This grease store stands on the neck of a wall-mounted lubrication pump, hosed with hot jets at −20 to +60 °C; it is filled from below, must show its level and hold 1.4 litres above +24.5 mm, where the pump stops. Heights count from the neck's rim, radii from the shaft: the neck, radius 82.1, carries a 3 mm O-ring on radius 80 at −3.7, and four 41° lugs, centred 7.5° clockwise of front, sides and back, reach radius 86.7 with undersides at −14.5, for a 45° twist; the housing's shoulder lies at −22.6, the mounting plate 120 behind. Inside, a wiper sweeps radius 73.3 at +2.5 and 71.3 at +99.5, a standing 10 mm rod ending at +160.5 needs a bearing, and its 6 mm prong, at radius 43 up to +157.5, a stop for 10 N m; make 4,000 yearly, with one single-cavity tool.

The level must show, so the store is moulded in clear copolyester with 3 mm walls. The wall narrows by 2.7 mm on the radius towards the roof, which frees the core and suits the wiper's slope. The full mark is at +120: 95 mm of height × 171 cm² gives 1.6 litres.

The sealing bore has a radius of 82.4 mm. That leaves 2.4 mm for the 3 mm O-ring, a squeeze of 20%. Four lugs in the skirt overlap the neck's lugs by 1.4 mm. Each lies below a window in the ledge, through which the tool forms it without a slide.

Under the roof, a funnel 16 mm wide leads the rod into its bearing. Two opposite fins stop the prong within half a turn; 10 N m / 43 mm = 233 N on one fin is to be tested.

A 5 mm vent above the full mark lets air out during filling. It faces the mounting plate under a hood.

CAD program (FreeCAD, mm):

```python
"""Reservoir. Z counts from the housing's underside, 160.5 below the neck's rim; the front faces -Y."""

import math

import FreeCAD as App
import Part
from FreeCAD import Vector

WALL = 3
RIM_Z = 160.5
SKIRT_R, SKIRT_BORE, SKIRT_Z, LEDGE_Z, STEP_R, SEAL_R = 89.5, 87, 139, 153, 85.2, 82.4
JAR_R, JAR_TOP_R, EDGE_Z, ROOF_Z, STRAP_H = 78, 75.3, 320, 325, 1.2
LUG_Z = 146
LUG_PLAY = 0.3
LUG_FROM = -38
LUG_TO = 16
VENT_Z, HOOD_W, HOOD_Y, FULL_Z, SPRUE_D = 297, 49, 82, 280.5, 5
ROD_D = 10  # stock bar
PRONG_X = 43
SOCKET_Z, FUNNEL_D, FIN_ANGLE, FIN_Z, FIN_T, FIN_L = 304, 16, -12, 308, 3, 20  # under the reservoir's roof
ORIGIN, UP = Vector(0, 0, 0), Vector(0, 0, 1)


def turned(*outline):
    """A body of revolution from (radius, z) corners; a third number rounds the corner."""
    points = [Vector(corner[0], 0, corner[1]) for corner in outline]
    corners = []
    for i, point in enumerate(points):
        if len(outline[i]) == 2:
            corners.append([point])
            continue
        radius = outline[i][2]
        back = (points[i - 1] - point).normalize()
        ahead = (points[(i + 1) % len(points)] - point).normalize()
        half = back.getAngle(ahead) / 2
        trim = radius / math.tan(half)
        middle = point + (back + ahead).normalize() * (radius / math.sin(half) - radius)
        corners.append([point + back * trim, middle, point + ahead * trim])
    edges = []
    for i, corner in enumerate(corners):
        edges.append(Part.LineSegment(corners[i - 1][-1], corner[0]).toShape())
        if len(corner) == 3:
            edges.append(Part.Arc(*corner).toShape())
    return Part.Face(Part.Wire(edges)).revolve(ORIGIN, UP, 360)


def both_sides(*half):
    return [*half, *[(-x, y) for x, y in reversed(half) if x]]


def bar(reach, outline):
    """A bar along X, from -reach to reach, with (y, z) corners."""
    points = [Vector(-reach, y, z) for y, z in outline]
    return Part.Face(Part.makePolygon(points + points[:1])).extrude(Vector(2 * reach, 0, 0))


def lugs(inner, outer, low, high, start, end):
    """Four lengths of a ring, with their ends square to the sides of the base."""
    base, height = Vector(0, 0, low), high - low
    ring = Part.makeCylinder(outer, height, base).cut(Part.makeCylinder(inner, height, base))
    lug = ring.common(Part.makeBox(end - start, 50, height, Vector(start, -100, low)))
    return Part.makeCompound([lug.rotated(ORIGIN, UP, angle) for angle in (0, 90, 180, 270)])


def jar(grow, low):
    """The reservoir's tapered wall and domed roof, grown outward."""
    bottom, top = Vector(0, 0, low), Vector(0, 0, ROOF_Z + grow)
    foot = Vector(JAR_R + grow, 0, low)
    edge = Vector(JAR_TOP_R + grow, 0, EDGE_Z + grow)
    rise = ROOF_Z - EDGE_Z
    dome_r = (edge.x ** 2 + rise ** 2) / (2 * rise)
    dome = top - Vector(0, 0, dome_r)

    # The fillet touches the wall and the dome from inside
    radius = 10 + grow
    along = (edge - foot).normalize()
    inward = Vector(-along.z, 0, along.x)
    start = foot + inward * radius - dome
    travel = math.sqrt((start * along) ** 2 - start * start + (dome_r - radius) ** 2) - start * along
    centre = dome + start + along * travel
    outward = (centre - dome).normalize()
    wall_end = centre - inward * radius
    middle = centre + (outward - inward).normalize() * radius
    roof_end = centre + outward * radius
    roof_middle = dome + (outward + UP).normalize() * dome_r

    half = Part.Wire([
        Part.LineSegment(bottom, foot).toShape(),
        Part.LineSegment(foot, wall_end).toShape(),
        Part.Arc(wall_end, middle, roof_end).toShape(),
        Part.Arc(roof_end, roof_middle, top).toShape(),
        Part.LineSegment(top, bottom).toShape(),
    ])
    return Part.Face(half).revolve(ORIGIN, UP, 360).rotated(ORIGIN, UP, 45)


def jar_room():
    skirt = turned((0, SKIRT_Z), (SKIRT_BORE + 0.2, SKIRT_Z), (SKIRT_BORE, LEDGE_Z - 2.5), (SEAL_R + 0.8, LEDGE_Z - 2.5),
                   (SEAL_R + 0.05, LEDGE_Z), (SEAL_R - 0.05, RIM_Z), (0, RIM_Z))
    return skirt.fuse(jar(-WALL, RIM_Z))


def lug_windows():
    return lugs(STEP_R + 0.1, SKIRT_BORE + 0.3, LUG_Z - LUG_PLAY, LEDGE_Z + 1, LUG_FROM, LUG_TO)


strap = bar(SKIRT_R, both_sides((15, RIM_Z), (11.5, ROOF_Z + 5)))
hexagon = [Vector(39 * math.cos(math.radians(a)), 39 * math.sin(math.radians(a)), EDGE_Z) for a in range(0, 360, 60)]
strap = strap.fuse(Part.Face(Part.makePolygon(hexagon + hexagon[:1])).extrude(Vector(0, 0, 10)))
strap = strap.common(jar(STRAP_H, RIM_Z + 1))
strap = strap.cut(Part.makeCone(7, 11, 4, Vector(0, 0, ROOF_Z - 2)))
strap = strap.fuse(Part.makeCylinder(SPRUE_D / 2, 2 * STRAP_H, Vector(0, 0, ROOF_Z - STRAP_H))).removeSplitter()

full_mark = Part.makeBox(HOOD_W, 20, 1, Vector(-HOOD_W / 2, JAR_R - 10, FULL_Z - 0.5))
full_mark = full_mark.common(jar(0.4, RIM_Z))

# A funnel finds the baffle's rod; the prong goes in at any angle, and the grease carries it round to one of two fins
funnel = turned((ROD_D / 2 + 0.15, ROOF_Z), (ROD_D / 2 + 0.3, SOCKET_Z + 5), (FUNNEL_D / 2, SOCKET_Z),
                (FUNNEL_D / 2 + 0.7, SOCKET_Z), (FUNNEL_D / 2 + 1, ROOF_Z))
fins = bar(PRONG_X + FIN_L, both_sides((0.3, FIN_Z), (FIN_T / 2 - 0.05, FIN_Z + 3), (FIN_T / 2 + 0.1, ROOF_Z)))
fins = fins.rotated(ORIGIN, UP, FIN_ANGLE)
fins = fins.common(turned((PRONG_X - FIN_L / 2 + 2, SOCKET_Z), (PRONG_X + FIN_L / 2 - 2, SOCKET_Z),
                          (PRONG_X + FIN_L / 2, ROOF_Z), (PRONG_X - FIN_L / 2, ROOF_Z)))
socket = funnel.fuse(fins).common(jar(-1, RIM_Z))

skirt = turned((0, SKIRT_Z), (SKIRT_R + 0.2, SKIRT_Z), (SKIRT_R, LEDGE_Z, 1.5), (STEP_R, LEDGE_Z), (STEP_R - 0.2, RIM_Z + 2.5, 3),
               (JAR_R + 1, RIM_Z + 3.5, 3), (JAR_R - 1, RIM_Z + 10), (0, RIM_Z + 10))
reservoir = skirt.multiFuse([jar(0, RIM_Z), strap, full_mark]).removeSplitter()

# Vent hood: a roof, two cheeks, two ribs and two louvres, the lower one notched to drain
hood = []
for x, z, (width, height) in ((0, 7, (HOOD_W, 2)), (0, -6, (HOOD_W, 2)), (HOOD_W / 2 - 1, -3, (2, 22)), (9.5, 0, (2, 14)), (14.5, -13, (20, 2))):
    for side in ((x, -x) if x else (0,)):
        hood.append(Part.makeBox(width, 12, height, Vector(side - width / 2, HOOD_Y - 12, VENT_Z + z - height / 2)))
reservoir = reservoir.multiFuse(hood).removeSplitter()

reservoir = reservoir.cut(jar_room())
reservoir = reservoir.cut(Part.makeCylinder(2.5, 10, Vector(0, JAR_TOP_R - 5, VENT_Z), Vector(0, 1, 0)))
reservoir = reservoir.multiFuse([socket, lugs(STEP_R + 0.1, SKIRT_BORE + 1, SKIRT_Z + 1.5, LUG_Z - LUG_PLAY, LUG_FROM, LUG_TO)])
reservoir = reservoir.removeSplitter().cut(lug_windows())

result = reservoir.removeSplitter()
Part.show(result)
```
